- Holds a glass stopper down in a funnel's socket, and later lifts it out.
- Datum: the socket's rim.
- Socket: external round thread GL32 (32 × 4), from the rim to 12 mm below it.
- O-ring: 22 × 3.5, lying on the rim round the stopper's shoulder, which slopes at 35 degrees to the axis. Squeeze it 15 to 25%, onto rim and shoulder together.
- Stopper: the 24 mm cone passes through this part from above; the 25 mm flange, its underside 11.5 mm up, must not.
- A loose ring, 3 mm thick, lies on top. It must meet the flange after 2 to 3 mm of rise.
- Load: 100 N along the axis, from about 1 N m by a wet hand.
- Vapour traces, 0 to 110 °C, autoclave.
- 3,000 a year.

One thread has to press, then pull. PP suits the vapour and the autoclave, and an unscrewing core moulds the 32 × 4 thread.

Inside, a conical seat at 35 degrees to the rim's plane pushes the O-ring down and inwards at once, so it seals on both rim and shoulder. Its height leaves 2.95 mm for the 3.5 mm cord, a squeeze of 16%, and it stays 1 mm clear of the rim at its outer edge.

The hole is 24.5 mm: it passes the cone by 0.25 mm a side and stops the flange by the same. The cap is 20 mm tall. It reaches 14 mm below the rim, over the whole thread, and 6 mm above it. That leaves 2.5 mm of rise before the loose ring meets the flange.

Twelve ribs and a 39.5 mm band at the foot give grip. Both have about 1 degree of draft along the pull.

The model, in CadQuery:

```python
"""Cap, upright, from its own lower rim at z = 0; the socket's rim lies MOUTH_Z - CAP_Z = 14 mm above that."""

from math import cos, radians, tan
import cadquery as cq

CAP_Z = 342
MOUTH_Z = 356
JOINT_D = 24
CAP_THREAD = 32
STOPPER_RING = (22, 3.5, 0.55)
CAP_D, CAP_H, CAP_EDGE = 36.4, 20, 3.6
CAP_HOLE = JOINT_D + 0.5  # passes the cone but not the flange
CAP_SLOPE = 35  # of the seat that presses the O-ring on both the socket's rim and the cone's shoulder
BAND_D, BAND_H = 39.5, 2.5
CAP_RIBS, RIB_D, RIB_H, RIB_TOP = 12, 4, 1.1, 16
DRAFT = 1
STOPPER_RING_R = (STOPPER_RING[0] + STOPPER_RING[1]) / 2
STOPPER_RING_H = (STOPPER_RING[1] - STOPPER_RING[2]) / 2


def cap_seat(r):
    """Height of the cap's conical seat over its rim, at radius r."""
    slope = radians(CAP_SLOPE)
    return MOUTH_Z - CAP_Z + STOPPER_RING_H + STOPPER_RING_H / cos(slope) - (r - STOPPER_RING_R) * tan(slope)


def turned(profile):
    """Solid of revolution about Z from points (r, z), or (r, z, corner radius)."""
    outline = cq.Wire.makePolygon([cq.Vector(p[0], p[1], 0) for p in profile], close=True)
    sketch = cq.Sketch().face(outline)
    for r, z, *corner in profile:
        if corner:
            sketch = sketch.reset().vertices(cq.NearestToPointSelector((r, z, 0))).fillet(corner[0])
    return cq.Workplane("XZ").placeSketch(sketch.reset()).revolve(360, (0, 0, 0), (0, 1, 0))


def to_axis(profile):
    """An open profile, closed along the axis."""
    return [(0, profile[0][1]), *profile, (0, profile[-1][1])]


def rib_root(edge):
    """Whether an edge is one where a rib meets the cap's wall or band."""
    if edge.geomType() == "CIRCLE":
        return edge.radius() > RIB_D and abs(edge.Center().z - RIB_TOP) < 1e-3
    return edge.geomType() != "LINE"


lean, bore, hole = tan(radians(DRAFT)), CAP_THREAD / 2, CAP_HOLE / 2
rib = turned([(0, 1), (RIB_D / 2, 1), (RIB_D / 2 - RIB_TOP * lean, RIB_TOP, 0.4), (0, RIB_TOP)])
ribs = (
    cq.Workplane("XY")
    .polarArray(CAP_D / 2 + RIB_H - RIB_D / 2, 0, 360, CAP_RIBS)
    .eachpoint(lambda loc: rib.val().moved(loc))
)
cap = turned(to_axis([(BAND_D / 2, 0), (BAND_D / 2 - BAND_H * lean, BAND_H, 0.5), (CAP_D / 2, BAND_H + 1, 0.8),
                      (CAP_D / 2 - CAP_H * lean, CAP_H, CAP_EDGE)]))
cap = cap.union(ribs)
cap = cap.edges().filter(rib_root).fillet(0.6)
cap = cap.cut(turned(to_axis([(bore + 0.6, 0), (bore, 0.6), (bore, cap_seat(bore), 1),
                              (hole + (CAP_H - cap_seat(hole)) * lean, cap_seat(hole), 0.8), (hole, CAP_H)])))

result = cap
```
